- Closes the front of a shipping guard around the tips of a ceramic fork, and comes off first, drawn forward.
- Datum: midway between two M4 nuts in the guard's top face; x forward, z up. Nuts at y ±41.5.
- Guard: a channel 180 mm wide that ends at x 38.
- Side rails below it: outer faces at y ±83.5, front ends at x 57.5, undersides at z -36.5.
- Fork tips: at x 54, out to y ±75, between z -26.2 and -22.7. Metal stays 3 mm away, even if the part is pushed on too far.
- Two layers of slotted foam, 152 x 18 mm, 8 mm thick each, are bonded inside its front.
- Carton: 210 mm wide inside.
- Load: 15 g in transit. Indoor storage, no clean-room use.
- 300 a year, no press tools.

This is a cap that slides over the guard: a top, two skirts and a front, laser-cut and folded from 1.5 mm DC01, then zinc-plated.

At 186 mm outside it has 1.5 mm of play on each side of the guard. The skirts end 1 mm above the rails' undersides, so they don't drag on the bench.

The front's inner face is at x 58.5, 4.5 mm from the tips. Pushed too far, the bracket meets the rails after 1 mm, and 3.5 mm remain. The front is 168 mm wide, just enough to cover both rails. Open notches at the corners let all three sides fold without colliding.

The M4 screws sit at the rear ends of slots 5.5 mm wide and 21.5 mm long. Forward, the slot's end meets the screw after 0.75 mm, so the bracket can't creep off even if a screw loosens. Rearward, the slots leave the rails to act as the stop.

The part in OpenSCAD (millimetres):

```openscad
// End bracket. The origin is the middle of the top face's rear edge, at x -12, z 1.5 from the brief's datum.
// BRACKET_X0, BRACKET_X1 and the screws' x count from the robot's wrist axis, 362 behind that datum.

$fn = 96;

function both_sides(spots) = [for (p = spots, side = [1, -1]) [p[0], side * p[1]]];

SHEET = 1.5;
BEND_R = 2;
NOTCH_R = 0.8;
CORNER_R = 3;  // of the flanges' free corners
BRACKET_X0 = 350;
BRACKET_X1 = 422;
BRACKET_W = 186;
BRACKET_NOTCH = 6;
BRACKET_END_W = 168;
BRACKET_SKIRT = 37;
BRACKET_SCREWS = both_sides([[362, 41.5]]);
BRACKET_SLOT_W = 5.5;
BRACKET_SLOT_TRAVEL = 16;

length = BRACKET_X1 - BRACKET_X0;
eps = 0.01;

// A block with its rounded top right corner at the origin.
module bend_outline(flat, skirt, r) {
    hull() {
        translate([-r, -r]) circle(r);
        translate([-flat, -skirt]) square([flat, skirt - r]);
        translate([-flat, -skirt]) square([flat - r, skirt]);
    }
}

// The section of a folded sheet, with its outer corner at the origin.
module folded_section(flat, skirt) {
    difference() {
        bend_outline(flat, skirt, BEND_R + SHEET);
        translate([-SHEET, -SHEET]) bend_outline(flat, skirt, BEND_R);
    }
}

// A channel's section, open downward, with its top face at y = 0.
module channel_section(width, skirt) {
    for (side = [0, 1])
        mirror([side, 0])
            translate([width / 2, 0]) folded_section(width / 2, skirt);
}

// A flange seen square on, with its free corners rounded.
module flange_outline(width, skirt) {
    hull() {
        for (x = [CORNER_R, width - CORNER_R])
            translate([x, CORNER_R - skirt]) circle(CORNER_R);
        translate([0, -CORNER_R]) square([width, CORNER_R + eps]);
    }
}

module channel() {
    intersection() {
        translate([-eps, 0, 0])
            rotate([90, 0, 90])
                linear_extrude(length)
                    channel_section(BRACKET_W, BRACKET_SKIRT + eps);
        rotate([90, 0, 0])
            linear_extrude(BRACKET_W + 2 * eps, center = true)
                flange_outline(length - BRACKET_NOTCH, BRACKET_SKIRT);
    }
}

module end() {
    intersection() {
        translate([length, 0, 0])
            rotate([90, 0, 0])
                linear_extrude(BRACKET_END_W + 2 * eps, center = true)
                    folded_section(BRACKET_NOTCH + 1, BRACKET_SKIRT + eps);
        translate([0, -BRACKET_END_W / 2, 0])
            rotate([90, 0, 90])
                linear_extrude(length + eps)
                    flange_outline(BRACKET_END_W, BRACKET_SKIRT);
    }
}

// The rounded inner corners of the notches beside the end.
module notch_fillets() {
    for (side = [0, 1])
        mirror([0, side, 0])
            translate([length - BRACKET_NOTCH, BRACKET_END_W / 2, -SHEET])
                linear_extrude(SHEET)
                    difference() {
                        translate([-eps, -eps]) square(NOTCH_R + eps);
                        translate([NOTCH_R, NOTCH_R]) circle(NOTCH_R);
                    }
}

module slot() {
    hull()
        for (x = [0, BRACKET_SLOT_TRAVEL])
            translate([x, 0, -SHEET - eps])
                cylinder(d = BRACKET_SLOT_W, h = SHEET + 2 * eps);
}

difference() {
    union() {
        channel();
        end();
        notch_fillets();
    }
    for (p = BRACKET_SCREWS)
        translate([p[0] - BRACKET_X0, p[1], 0]) slot();
}
```
